Please design the piece that turns a high-vacuum line through 90 degrees. Take the crossing of the two axes as datum.

On one axis, 152.4 mm out, the piece bottoms in a flange socket 102.2 mm across and 5.5 mm deep, on a lip with a 97.4 mm bore. The flange's back face is 146.9 mm out. Clamps need 30 mm clear behind it, from 115 mm diameter outwards.

On the other axis, 127 mm out, it joins edge to edge with a straight tube. That tube's edge is 101.2 mm outside for 2 mm and 97.4 mm inside; beyond, it is 101.6 mm outside with a 2.1 mm wall.

Both joints must be vacuum-tight. Keep the passage at least 90 mm clear and easy to wipe. Expect 1 bar from outside, 85 N·m of bending and baking at 150 °C. We need 300 a year.

The tube joint lies 127 mm from the datum, so 127 mm is the largest centre-line radius that fits. It uses all the room on that side and leaves a 25.4 mm straight at the socket. That straight gives the clamps about 51 mm behind the flange.

I draw the bend from annealed 304 tube, 101.6 mm outside, over a ball mandrel. The wall starts at 3 mm, because the outside of the curve thins to about 3 × 127/177.8 = 2.1 mm, the neighbouring tube's wall. The nominal bore is 95.6 mm.

The butt end has no straight, so it comes off the mandrel oval, by a millimetre or more, and the skim takes only 0.2 mm a side. I therefore have that end pressed round first, over a plug in split dies, to 101.6 ± 0.38 mm outside.

Both ends are then machined for TIG welding. The butt end is skimmed to 101.2 mm for 2 mm and bored to 97.4 mm for 5 mm, so its edge matches the tube's. The socket end has a 101.2 mm spigot, 6 mm long, with a 0.3 mm chamfer, and is bored to 97.4 mm along the straight. Each bore runs out at 30 degrees a side, so a cloth meets no square step.

The model, in build123d:

```python
"""Bend."""

from build123d import *

TUBE_D = 101.6
WALL = 2.1
BORE = TUBE_D - 2 * WALL
BEND_WALL = 3  # before forming, which thins the outside of the bend to WALL
BEND_R = 127  # on the centre line
BEND_ANGLE = 90
TANGENT = 25.4  # straight end that enters the near flange, bored over its length
END_D = TUBE_D - 0.4  # cleans up stock tube, +-0.38
SEAM_W = 4  # band of the butt weld, half on each piece, drawn before the bead covers it
LAND = 5  # bored length of the bend's butt end
TAPER = 30  # from a bored end into the formed wall, degrees a side
TAPER_L = 5  # at most
SPIGOT_L = 6  # of the bend, in its socket
EDGE_BREAK = 0.3

# Between its machined ends the bend is drawn round, with the even wall of its stock
with BuildPart() as bend:
    with BuildLine():
        lead = Line((0, -BEND_R - TANGENT), (0, -BEND_R))
        arc = JernArc(lead @ 1, lead % 1, BEND_R, -BEND_ANGLE)
    socket_end = Plane(lead @ 0, z_dir=lead % 0)
    butt_end = Plane(arc @ 1, z_dir=-(arc % 1))
    with BuildSketch(socket_end):
        Circle(TUBE_D / 2)
        Circle(TUBE_D / 2 - BEND_WALL, mode=Mode.SUBTRACT)
    sweep()
    for end, bored, skimmed in (socket_end, TANGENT, SPIGOT_L), (butt_end, LAND, SEAM_W / 2):
        # Counterbore and its taper
        with BuildSketch(end.offset(bored)) as floor:
            Circle(BORE / 2)
        extrude(amount=-bored, mode=Mode.SUBTRACT)
        extrude(floor.sketch, amount=TAPER_L, taper=TAPER, mode=Mode.SUBTRACT)
        # Spigot or weld band
        with BuildSketch(end):
            Circle(TUBE_D)
            Circle(END_D / 2, mode=Mode.SUBTRACT)
        extrude(amount=skimmed, mode=Mode.SUBTRACT)
    chamfer(bend.faces().sort_by(Axis.Y)[0].outer_wire().edges(), EDGE_BREAK)

result = bend.part
```
